The input member of a reducer joins a servo's plain shaft to the first planets. Stations run forward from its rear end.

- Motor shaft: 8 mm, reaching 21.5 mm in; 1.6 N·m, reversing, 3,000 rpm. The joint must have no play and come apart for a motor change.
- A separate clamp collar with a 10 mm bore squeezes the first 4 mm. Slack, it must neither turn nor slide off; it carries a 2 mm pin at 2.75 mm that can reach 0.7 mm inwards.
- Bearing 10 × 19 × 5, from 6.4 to 11.4 mm, then a pressed-on seal sleeve up to 15.1 mm.
- Planets: three, 24 teeth, module 0.5, 25°, profile shift −0.25, 12 mm off the axis, from 15.6 to 21.5 mm.
- The carrier's web stands at 21.9 mm, with an 11 mm recess 1.2 mm deep.
- Grease must not reach the motor.
- 1,500 a year.

The motor shaft ends level with the planets, so hub and gear are one piece and the shaft reaches in under the teeth. With 24 teeth, shifted outward to match the planets, the root circle is 11.0 mm and leaves 1.4 mm of wall over the 8.2 mm relieved bore.

At the rear, four slits make fingers about 1 mm thick, which the collar closes on the shaft without play. The slits end at 6.2 mm, just behind the bearing, so its seat stays a full ring. A 2.2 mm hole in one finger takes the collar's pin.

In front, a 0.7 mm floor closes the bore against grease. It sits in a 10 mm cap that reaches into the carrier's recess.

The piece is 16MnCr5, turned, hobbed, case-hardened and tumbled. Fingers would spread in the quench, so the slits are milled blind, and grinding the bore opens them last.

The part in build123d (millimetres):

```python
"""Input sun. First sun and input hub in one: the motor shaft reaches in under the teeth."""

from math import acos, cos, pi, radians, sin, tan
from typing import NamedTuple
from build123d import *

LENGTH = 64
LEAD = 0.3


class Thread(NamedTuple):
    d: float
    pitch: float
    depth: float

    @property
    def drill(self):
        return round(self.d - self.pitch, 2)

    @property
    def drilled(self):
        return self.depth + 1.6 * self.pitch


class Screw(NamedTuple):
    d: float
    length: float
    head: float
    key: float
    hole: float
    seat: float


class Bearing(NamedTuple):
    bore: float
    outside: float
    width: float
    inner: float  # outside of the inner ring
    outer: float  # bore of the outer ring


class Stage(NamedTuple):
    sun: int
    planet: int
    width: float
    pin: float
    neck: float  # the pin's two ends
    bore: float  # needle race in the planet
    needles: int
    needle_l: float
    washer: float
    web: float  # carrier in front of the planets
    plate: float  # carrier plate behind them
    middle: float  # room for the sun
    screw: Screw
    thread: Thread
    aside: float = 0  # angle of the screws from the posts' middles, where dowels stand beside them

    @property
    def orbit(self):
        return MODULE * (self.sun + self.planet) / 2

    @property
    def window(self):
        return self.width + 2 * WASHER_T + PLANET_PLAY

    @property
    def pin_stations(self):
        """From the pin's rear end: its rear shoulder, its front shoulder and its front end."""
        rear = self.plate - PIN_SUNK + PIN_PLAY
        front = rear + self.window - PIN_PLAY
        return rear, front, front + self.web - PIN_SUNK

    @property
    def stack(self):
        """Plate, window and web: the way of the reamer through a carrier with its plate screwed on."""
        return self.plate + self.window + self.web

    @property
    def screw_angles(self):
        clocked, *others = [a + self.aside for a in POST_ANGLES]
        return [clocked + PLATE_CLOCKING, *others]

    @property
    def pocket(self):
        return self.planet_tip + 2 * POCKET_ROOM

    @property
    def sun_tip(self):
        return MODULE * (self.sun + 2 + 2 * SHIFT)

    @property
    def planet_tip(self):
        return MODULE * (self.planet + 2 - 2 * SHIFT)

    @property
    def race(self):
        """The pin's middle, on which the needles run."""
        return self.pin - RACE_PLAY

    @property
    def ratio(self):
        return 1 + RING_TEETH / self.sun


BEARING_PRESS = 0.005
MODULE, PRESSURE_ANGLE, THINNING, PLANETS = 0.5, 25, 0.015, 3
SHIFT = 0.25  # profile shift in modules: outward on the suns, inward on planets and ring
RING_TEETH = 72
FIRST = Stage(sun=24, planet=24, width=5.9, pin=4, neck=3, bore=7, needles=11, needle_l=5.8, washer=9.5, web=2, plate=1.8, middle=18.4,
              screw=Screw(d=2, length=6, head=4.5, key=1.3, hole=2.2, seat=4.8), thread=Thread(2, 0.4, 5))
SECOND = Stage(sun=18, planet=27, width=12, pin=6.3, neck=5, bore=9.3, needles=16, needle_l=11.8, washer=11.5, web=3, plate=2.1, middle=14.5,
               screw=Screw(d=2.5, length=8, head=5.6, key=1.5, hole=2.7, seat=5.9), thread=Thread(2.5, 0.45, 6.8), aside=8)
POCKET_ROOM = 0.5
PLANET_ANGLES = [90 + 360 / PLANETS * k for k in range(PLANETS)]
POST_ANGLES = [a + 180 / PLANETS for a in PLANET_ANGLES]
PLATE_CLOCKING = 3  # one screw of each carrier plate stands off by this angle, so that the plate goes back only as it was reamed
WASHER_T = 0.3
PLANET_PLAY = 0.15
PIN_PLAY, PIN_SUNK = 0.1, 0.15  # a pin's shoulders are shut in between web and plate, and its ends lie under their faces
THRUST_GAP = 0.5
RACE_PLAY = 0.01
SUN_ROOM = 0.4
SUN_CAP_D, SUN_FLOOR, SUN_PAST = 10, 0.7, 0.2  # the first sun's closed end, and its teeth behind the planets' window
FRONT_BEARING, BEARING_SUNK = Bearing(20, 37, 9, 26, 32), 0.3
REAR_BEARING = Bearing(20, 32, 7, 23.8, 28.6)  # 6804-2RS; its contact seals keep the grease in
PRELOAD = 0.07  # each inner ring is drawn in by its end play and 0.02 more, about 250 N
RIB_T = 1.6
ABUT_H = 0.4
MOTOR_SHAFT_D = 8
MOTOR_SHAFT_L = 25
MOTOR_BORE_D, MOTOR_ROOM = MOTOR_SHAFT_D + 0.02, 0.5  # F7 bore, and room beyond the shaft's end
MOTOR_FIT_L, MOTOR_RELIEF_D, MOTOR_RAMP = 13, 8.2, 0.5  # the bore is relieved under the hardened teeth
INPUT_BEARING = Bearing(10, 19, 5, 12.9, 16.4)
LIP_T = 0.6
FINGERS, SLIT_W, SLIT_L, COLLET_D = 4, 0.8, 6.2, 9.98  # the fingers close on the motor shaft; their slits end behind the bearing
COLLAR_W = 5.5
COLLAR_BACK = 3.5
COLLAR_ROOM = 0.3
STOP_HOLE = 2.2
DRAIN_ANGLE = 270
Z_MOTOR = -LENGTH
Z_RIB = -BEARING_SUNK - FRONT_BEARING.width
Z_REAR_BEARING = Z_RIB - RIB_T - REAR_BEARING.width
Z_ABUT = Z_REAR_BEARING + PRELOAD
Z_WEB_2 = Z_ABUT - ABUT_H - SECOND.web
Z_PLATE_2 = Z_WEB_2 - SECOND.window - SECOND.plate
Z_WEB_1 = Z_PLATE_2 - THRUST_GAP - FIRST.web
Z_COLLAR = Z_MOTOR + COLLAR_BACK
Z_LIP = Z_COLLAR + COLLAR_W + COLLAR_ROOM
Z_INPUT_BEARING = Z_LIP + LIP_T
Z_SUN_1 = Z_WEB_1 - FIRST.window - SUN_PAST
SHANK_L = Z_SUN_1 - Z_COLLAR
MOTOR_BORE_L = MOTOR_SHAFT_L - COLLAR_BACK + MOTOR_ROOM
SUN_1_W = Z_WEB_1 - SUN_ROOM - Z_SUN_1
COLLAR_L = Z_INPUT_BEARING - Z_COLLAR
CLAMP_AT = COLLAR_W / 2
SLIT_ANGLES = [DRAIN_ANGLE + 360 / FINGERS * (k + 0.5) for k in range(FINGERS)]
SHANK_D = INPUT_BEARING.bore + BEARING_PRESS


def polar(radius, angle):
    return radius * cos(radians(angle)), radius * sin(radians(angle))


def section(*corners):
    """Half section of a turned piece, from corners (diameter, z) or (diameter, z, chamfer)."""
    with BuildSketch(Plane.XZ) as sketch:
        Polygon(*[(d / 2, z) for d, z, *_ in corners], align=None)
        for d, z, *cut in corners:
            if cut:
                chamfer(sketch.vertices().sort_by_distance((d / 2, z))[0], cut[0])
    return sketch.sketch


def on_rim(z, radius, angles):
    """Places on a circle at z that look outward."""
    return [Rot(0, 0, a) * Pos(radius, 0, z) * Rot(0, 90, 0) for a in angles]


def half_tooth(teeth, radius, thickness):
    """Half the angle, in degrees, that an involute tooth of that pitch thickness spans at a radius."""
    pitch, alpha = MODULE * teeth / 2, radians(PRESSURE_ANGLE)
    roll = acos(min(pitch * cos(alpha) / radius, 1))
    return (thickness / 2 / pitch + tan(alpha) - alpha - tan(roll) + roll) * 180 / pi


def tooth_thickness(shift):
    return MODULE * (pi / 2 + 2 * shift * tan(radians(PRESSURE_ANGLE)))


def space_flank(teeth, shift, mouth_d, inside=False):
    """One flank of a tooth space as (radius, angle from its middle), from the mouth to the root fillet; and the root radius."""
    way, datum = 1 if inside else -1, MODULE * (teeth / 2 + shift)
    radii = [mouth_d / 2 + (datum + way * MODULE - mouth_d / 2) * k / 7 for k in range(8)]
    half = [half_tooth(teeth, r, tooth_thickness(shift) + way * THINNING) for r in radii]
    return [(r, a if inside else 180 / teeth - a) for r, a in zip(radii, half)], datum + way * 1.25 * MODULE


def tooth_spaces(teeth, shift, mouth_d, z, inside=False):
    """The spaces of an outer gear with a tooth on +x, or of an inner gear with a space on +x."""
    flank, root = space_flank(teeth, shift, mouth_d + (-0.1 if inside else 0.1), inside)
    with BuildSketch() as space:
        with BuildLine():
            left = Spline([polar(r, a) for r, a in flank])
            right = Spline([polar(r, -a) for r, a in flank])
            ThreePointArc(left @ 1, (root, 0), right @ 1)
            ThreePointArc(left @ 0, (flank[0][0], 0), right @ 0)
        make_face()
    with BuildSketch(Plane.XY.offset(z)) as sketch:
        with PolarLocations(0, teeth, 0 if inside else 180 / teeth):
            add(space.sketch)
    return sketch.sketch


tip, teeth_end, top = FIRST.sun_tip, SHANK_L + SUN_1_W, MOTOR_BORE_L + SUN_FLOOR
with BuildPart() as sun:
    revolve(section((MOTOR_BORE_D, 0, LEAD), (COLLET_D, 0, LEAD), (COLLET_D, COLLAR_L), (SHANK_D, COLLAR_L), (SHANK_D, SHANK_L), (tip, SHANK_L),
                    (tip, teeth_end, LEAD), (SUN_CAP_D, teeth_end), (SUN_CAP_D, top, LEAD), (0, top), (0, MOTOR_BORE_L), (MOTOR_RELIEF_D, MOTOR_BORE_L),
                    (MOTOR_RELIEF_D, MOTOR_FIT_L + MOTOR_RAMP), (MOTOR_BORE_D, MOTOR_FIT_L)), Axis.Z)
    with Locations(Rot(0, 0, 180 / FIRST.sun)):
        add(extrude(tooth_spaces(FIRST.sun, SHIFT, tip, SHANK_L), SUN_1_W, dir=(0, 0, 1), mode=Mode.PRIVATE), mode=Mode.SUBTRACT)
    with BuildSketch(*on_rim(0, tip / 2, SLIT_ANGLES)):
        SlotOverall(2 * SLIT_L, SLIT_W)
    extrude(amount=-tip / 4, mode=Mode.SUBTRACT)
    with Locations(on_rim(CLAMP_AT, COLLET_D / 2, [DRAIN_ANGLE])):
        Hole(STOP_HOLE / 2, COLLET_D / 4)

result = sun.part
```
